Outboard half of a small robot's gearbox. It shuts on an inboard half at z = 0 and must open again for repair. Origin on the output axis, x toward the motor, z outboard.

- Output shaft: 5.5 mm journal leaving at z = 9.3. Its gear is 18.3 mm across, and a shoulder runs at z = 7.9.
- Gear pin: 2 mm, at x = 11.75, its end at z = 8.2 ± 0.1. The gear on it ends at z = 7.3.
- Motor: 20 mm can, 15 mm over flats parallel to z = 0, front face at x = 25.2, with a 6 mm nose 1.6 mm long.
- Outside face at z = 9.3, clamped by two M3 screws at x = 20.4, 17.5 mm apart.
- A motor strap lies 8.7 mm from the motor's axis. Its 6 mm wide window must hook at x = 30.
- Room: 24 mm high; rear end no further than x = -13.
- Load: 20 N across the shaft at z = 23.7, with the shaft's far bearing ending at z = -9.3.
- Greased with silicone grease; 3,000 a year.

Shaft bore, pin seat, motor cradle and strap hook all have to line up, so one ABS moulding carries them. It draws along z with 0.6° of draft.

Walls of 1.2 mm leave about 0.7 mm round the 18.3 mm gear in a body 22.4 mm high. The shaft runs in a plain bore with 0.2 mm play. The 20 N load levers up to 20 × 33/18 = 37 N there. Over 5.5 × 1.3 mm that is 5 MPa, acceptable for a moment, but this short bore will wear first.

A blind socket takes the pin with its floor at z = 8.4, so even a long pin can't hold the case open. Its boss ends at 7.4, 0.1 mm beyond the gear.

Two 1.6 mm pegs at the rear register the halves, and two recessed screw holes near the motor close them. The strap lug has a ramp toward the motor's tail and a square face at x = 30. The screw and peg columns are cored from outside.

The part in build123d (millimetres):

```python
"""Outer case."""

import math
from build123d import *

SIDES = (1, -1)  # the two sides of the centre line, along y
ON = (Align.CENTER, Align.CENTER, Align.MIN)
UNDER = (Align.CENTER, Align.CENTER, Align.MAX)
DRAFT = 0.6
CASE_REAR, CASE_FRONT, CASE_H, CASE_HALF, CASE_ROUND, CASE_WALL = -11.1, 25.8, 22.4, 9.3, 5, 1.2
CASE_ROOM = 8
CRADLE_END, CRADLE_HALF, CRADLE_PLAY = 37, 8.7, 0.1
LUG_X, LUG_L, LUG_W, LUG_TOP = 30, 3.6, 5, 11
MOUNT_X, MOUNT_PITCH, MOUNT_HOLE = 20.4, 17.5, 3.1
CASE_SCREW_AT = (22.6, 5)
CASE_SCREW_D = 1.7
CASE_SCREW_SEAT = 7
PEG_AT, PEG_D, PEG_L = (-8.1, 8.2), 1.6, 2.5
SHAFT_D = 5.4
SHAFT_HALF = 18.2
SHAFT_FLAT_Z = 9.9
SHAFT_PLAY = 0.2
PIN_X = 11.75
PIN_SEAT = 2.05
PIN_ENDS = (-7.8, 8.4)
END_PLAY = 0.1
SECOND_PINION = (12, 0.5, 4.9, 7.3)
OUTPUT_WHEEL = (35, -0.5, 5.3, 7.4)
MOTOR_X = 25.2
MOTOR_D = 20
MOTOR_FLATS = 15
MOTOR_L = 25
MOTOR_END_X = MOTOR_X + MOTOR_L
NOSE_D = 6
NOSE_L = 1.6


def both(x, y):
    """A point and its twin across the centre line."""
    return [(x, y * s) for s in SIDES]


def lean(height):
    return height * math.tan(math.radians(DRAFT))


def flatted(d, across):
    """A circle with two flats, across x."""
    with BuildSketch() as sketch:
        Circle(d / 2)
        Rectangle(across, d + 1, mode=Mode.INTERSECT)
    return sketch.sketch


def shaft_r(z):
    """The output shaft is drafted toward both ends; it is 5.4 x 3.7 in the middle of its flats."""
    return SHAFT_D / 2 + lean((SHAFT_FLAT_Z + SHAFT_HALF) / 2 - (z if z > OUTPUT_WHEEL[2] else -z))


def case_plan(inset, front):
    with BuildSketch() as plan:
        with Locations((CASE_REAR + inset, 0)):
            Rectangle(front - CASE_REAR - inset, CASE_H - 2 * inset, align=(Align.MIN, Align.CENTER))
        fillet(plan.vertices().group_by(Axis.X)[0], CASE_ROUND - inset)
    return plan.sketch


def post(part_z, top_z, at, d, mode=Mode.ADD):
    """Drafted round bosses or holes, d across at part_z and narrower at top_z."""
    for x, y in at:
        add(Solid.make_cone(d / 2, d / 2 - lean(abs(top_z - part_z)), abs(top_z - part_z), Plane((x, y, part_z), z_dir=(0, 0, top_z - part_z))), mode=mode)


def motor_prism(d, across, front, end):
    """Half of a flatted prism along the motor, from front to end on the joint face; both its ends are drafted."""
    with BuildPart(mode=Mode.PRIVATE) as prism:
        extrude(Plane.ZY * flatted(d, across), 2 * MOTOR_END_X, both=True)
        with BuildSketch(Plane.XZ):
            Polygon((front, 0), (end, 0), (end - lean(CASE_HALF), CASE_HALF), (front + lean(CASE_HALF), CASE_HALF), align=None)
        extrude(amount=CASE_H, both=True, mode=Mode.INTERSECT)
    return prism.part


def motor_seat():
    return motor_prism(MOTOR_D + CRADLE_PLAY, MOTOR_FLATS + CRADLE_PLAY, MOTOR_X - lean(MOTOR_FLATS / 2), MOTOR_END_X)


def case_shell():
    """What both halves of the gearbox share; the joint face is z = 0 and the outside lies above it."""
    with BuildPart() as shell:
        extrude(case_plan(0, CASE_FRONT), CASE_HALF, taper=DRAFT)
        fillet(shell.edges().group_by(Axis.Z)[-1], 0.5)
        # motor cradle
        add(motor_prism(CASE_H - 0.3, 2 * CRADLE_HALF, MOTOR_X, CRADLE_END))
        # the strap rides up the lug's ramp and drops behind it
        with BuildSketch(Plane.XZ):
            Polygon((LUG_X, CRADLE_HALF), (LUG_X + LUG_L, CRADLE_HALF), (LUG_X + LUG_L / 2, LUG_TOP), (LUG_X, LUG_TOP), align=None)
        extrude(amount=LUG_W / 2, both=True)
        room = extrude(case_plan(CASE_WALL, MOTOR_X - NOSE_L), CASE_ROOM, taper=DRAFT, mode=Mode.PRIVATE).solid()
        add(room.fillet(0.4, room.edges().group_by(Axis.Z)[-1]), mode=Mode.SUBTRACT)
        # columns for the mounting screws, the case screws and the pegs
        post(CASE_ROOM, 0, both(MOUNT_X, MOUNT_PITCH / 2 - 0.3), 5.1)
        post(CASE_ROOM, 0, both(*CASE_SCREW_AT), 4.2)
        post(CASE_ROOM, 0, both(*PEG_AT), 3.7)
        post(CASE_ROOM, CASE_SCREW_SEAT - 1, both(*CASE_SCREW_AT), 5)
        with Locations(*both(CASE_SCREW_AT[0], MOUNT_PITCH / 2 - 0.6)):
            Box(2.3, 4.2, CASE_ROOM, align=ON)
        add(motor_seat(), mode=Mode.SUBTRACT)
        with Locations(Plane.YZ.offset(MOTOR_X)):
            Cylinder(NOSE_D / 2 + 0.02, 2 * NOSE_L + 4, mode=Mode.SUBTRACT)
        # two M3 holes 17.5 apart: the standard face of this kind of gear motor
        post(CASE_HALF, 0, both(MOUNT_X, MOUNT_PITCH / 2), MOUNT_HOLE + 2 * lean(CASE_HALF), Mode.SUBTRACT)
    return shell.part


boss_z = SECOND_PINION[3] + END_PLAY
with BuildPart() as case:
    add(case_shell())
    post(0, CASE_HALF, [(0, 0)], 2 * shaft_r(0) + SHAFT_PLAY, Mode.SUBTRACT)
    post(CASE_ROOM, boss_z, [(PIN_X, 0)], 4.2)
    with Locations((PIN_X, 0, PIN_ENDS[1])):
        Cylinder(PIN_SEAT / 2, 2, align=UNDER, mode=Mode.SUBTRACT)
    post(CASE_HALF, CASE_SCREW_SEAT, both(*CASE_SCREW_AT), 3.6, Mode.SUBTRACT)
    post(CASE_SCREW_SEAT, 0, both(*CASE_SCREW_AT), CASE_SCREW_D + 0.5, Mode.SUBTRACT)
    # pegs, on columns that are cored from outside
    post(0, -PEG_L, both(*PEG_AT), PEG_D)
    post(CASE_HALF, CASE_WALL, both(*PEG_AT), PEG_D + 0.2, Mode.SUBTRACT)

result = case.part
```
